A hovering drone measures its height by sonar. The part wanted here shapes the sound beam, and also guides the power button and surrounds a lens. Datum: sonar axis on the case's underside, z up, y forward; mm.

- Sonar: 5.2 square, its face down at z = 1.95, under a board at z = 3.1 that must not be touched.
- Opening in the case: 16.4 square, R6.1 corners, with an extension 4.8 wide to y = -11.
- Pockets beside it reach x = ±9.7, y = ±5.6. Their roofs at z = 1.55 can take load; a cover plate closes them at z = 0.4.
- Button at (0, -8.8): stem 2.4, flange 3.2 resting at z = 1.7, its top at 2.45, stroke 0.2 upward. Over it the body of a switch, 3 x 2, hangs from the board down to z = 2.65; it must not be touched either.
- Lens barrel: 3 across at (0, 10.4), from z = 0.7 up; its housing starts at z = 2.1. The case is open to R7 there, and the plate rises to z = 1 round a 7.4 hole, which a neck 6.4 wide joins to the sonar's opening.
- A fingertip may push up with 50 N.
- 20,000 a year.

Three jobs in 3 mm of height suit one moulding, in ABS.

The horn narrows from 13.8 mm square at the underside to 7.6 mm at z = 1.75, round a 5.6 mm opening that clears the sonar by 0.2 mm a side. Its back ends at z = 2.85, 0.25 mm short of the board.

A fingertip's push goes into the case through two ears, 1.1 mm thick and 11 mm long, which bear on the pocket roofs. The contact is 2 x 1.4 x 11 mm, so 50 N gives 1.6 MPa.

At the button a 2.6 mm hole passes the stem, and a sleeve of 3.4 mm bore guides the flange up to z = 2.4, 0.05 mm below its resting top. The hole's mouth has a 0.3 mm bevel, so that a fingertip can follow the button in.

The switch limits the sleeve's height. Its corners lie 1.8 mm from the button's axis, over the sleeve's rim, and a sleeve that rose past the flange's top, to z = 2.6, would end only 0.05 mm below them. Taken as a beam of 17.8 mm between the ears, with about 8 mm⁴ at its middle and 2300 MPa for ABS, the dish bends up under 50 N by 5 x 50 x 17.8³ / (384 x 2300 x 8) = 0.2 mm, and that sleeve would then push on the switch. Ending at z = 2.4, the sleeve has 0.25 mm of room, and it still holds 0.5 mm of the flange's height when the button is pressed in.

A lobe 7.2 mm across and 1 mm thick surrounds the lens barrel with 0.1 mm of room. It lies between the barrel's end and the housing. At 1.2 mm thick, its top would be only 0.2 mm below the housing, and a push of 50 N lifts it by about as much. At 1 mm its top lies at z = 1.7, which leaves 0.4 mm.

The part in CadQuery (millimetres):

```python
"""Sonar dish. The origin lies on the case's underside, 4.1 in front of the sonar's axis."""

import cadquery as cq

EDGE = 0.2
SKIN = 0.7
POCKET_R = 1.05
FIT = 0.1
DECK = 3.1
SONAR_Y, FLOW_Y, BUTTON_Y = -4.1, 6.3, -12.9
SONAR_SIDE = 5.2
DISH_SIDE, DISH_R, DISH_WALL = 16.2, 6, 1
DISH_EAR, DISH_EAR_Z = (19.2, 11), (0.45, 1.55)     # its ears lie in pockets under two blocks of the shell, which take a finger's push
HORN_MOUTH, HORN_THROAT, HORN_DEPTH = (13.8, 4.8), (7.6, 1.6), 1.75     # side and corner radius
HORN_BACK, HORN_GAP = ((15, 5.4), (9.4, 2.4)), 0.25                     # it stays clear of the sensor board
BUTTON_LOBE, FLOW_LOBE_D, FLOW_LOBE_T, FLOW_NECK = (4.6, 2.1), 7.2, 1, 6.2     # the button's lobe: width, and reach past the button
FLOW_BARREL_D = 3
BUTTON_FLANGE_D = 3.2
BUTTON_HOLE_D = 2.6
SLEEVE_D, SLEEVE_TOP = 4.5, 2.4         # guides the button's flange, and stays clear of the switch when a push bends the dish
BUTTON_BEVEL = 0.3


def dish_outline(height):
    """The sonar dish with the lobe round the button."""
    dish = (
        cq.Workplane(origin=(0, SONAR_Y, 0))
        .rect(DISH_SIDE, DISH_SIDE)
        .extrude(height)
        .edges("|Z")
        .fillet(DISH_R)
    )
    lobe = (
        cq.Workplane(origin=(0, BUTTON_Y - BUTTON_LOBE[1] + DISH_R / 2, 0))
        .rect(BUTTON_LOBE[0], DISH_R)
        .extrude(height)
        .edges("|Z")
        .fillet(1.6)
    )
    rim = SONAR_Y - DISH_SIDE / 2
    return (
        dish.union(lobe)
        .edges("|Z")
        .filter(lambda e: abs(e.Center().y - rim) < FIT)
        .fillet(0.6)
    )


def dish_ears():
    return (
        cq.Workplane(origin=(0, SONAR_Y, DISH_EAR_Z[0]))
        .rect(*DISH_EAR)
        .extrude(DISH_EAR_Z[1] - DISH_EAR_Z[0])
        .edges("|Z")
        .fillet(POCKET_R - FIT)
    )


def flow_lobe():
    neck = (
        cq.Workplane(origin=(0, FLOW_Y - FLOW_LOBE_D / 2 + 0.8, SKIN))
        .rect(FLOW_NECK, FLOW_LOBE_D / 2)
        .extrude(FLOW_LOBE_T)
    )
    return (
        cq.Workplane(origin=(0, FLOW_Y, SKIN))
        .circle(FLOW_LOBE_D / 2)
        .extrude(FLOW_LOBE_T)
        .union(neck)
    )


def horn(mouth, throat, z0, z1):
    low, high = (
        cq.Sketch().rect(side, side).vertices().fillet(radius).reset()
        for side, radius in (mouth, throat)
    )
    return (
        cq.Workplane(origin=(0, SONAR_Y, z0))
        .placeSketch(low, high.moved(cq.Location((0, 0, z1 - z0))))
        .loft(ruled=True)
    )


rim = SKIN + DISH_WALL
sonar = (
    cq.Workplane(origin=(0, SONAR_Y, 0))
    .rect(SONAR_SIDE + 4 * FIT, SONAR_SIDE + 4 * FIT)
    .extrude(DECK)
)
sleeve = (
    cq.Workplane(origin=(0, BUTTON_Y, rim))
    .circle(SLEEVE_D / 2)
    .extrude(SLEEVE_TOP - rim)
    .intersect(dish_outline(SLEEVE_TOP))
)
flange = cq.Workplane(origin=(0, BUTTON_Y, rim)).circle(BUTTON_FLANGE_D / 2 + FIT).extrude(DECK)
button_hole = cq.Workplane(origin=(0, BUTTON_Y, 0)).circle(BUTTON_HOLE_D / 2).extrude(DECK)
bevel = cq.Workplane(obj=cq.Solid.makeCone(
    BUTTON_HOLE_D / 2 + BUTTON_BEVEL, BUTTON_HOLE_D / 2, BUTTON_BEVEL, cq.Vector(0, BUTTON_Y, 0)
))
barrel = cq.Workplane(origin=(0, FLOW_Y, 0)).circle(FLOW_BARREL_D / 2 + FIT).extrude(DECK)

result = (
    dish_outline(rim)
    .faces("<Z")
    .edges()
    .chamfer(EDGE)
    .union(flow_lobe())
    .union(dish_ears())
    .union(horn(*HORN_BACK, rim, DECK - HORN_GAP))
    .cut(horn(HORN_MOUTH, HORN_THROAT, 0, HORN_DEPTH))
    .cut(sonar)
    .union(sleeve)
    .cut(flange)
    .cut(button_hole)
    .cut(bevel)
    .cut(barrel)
)
```
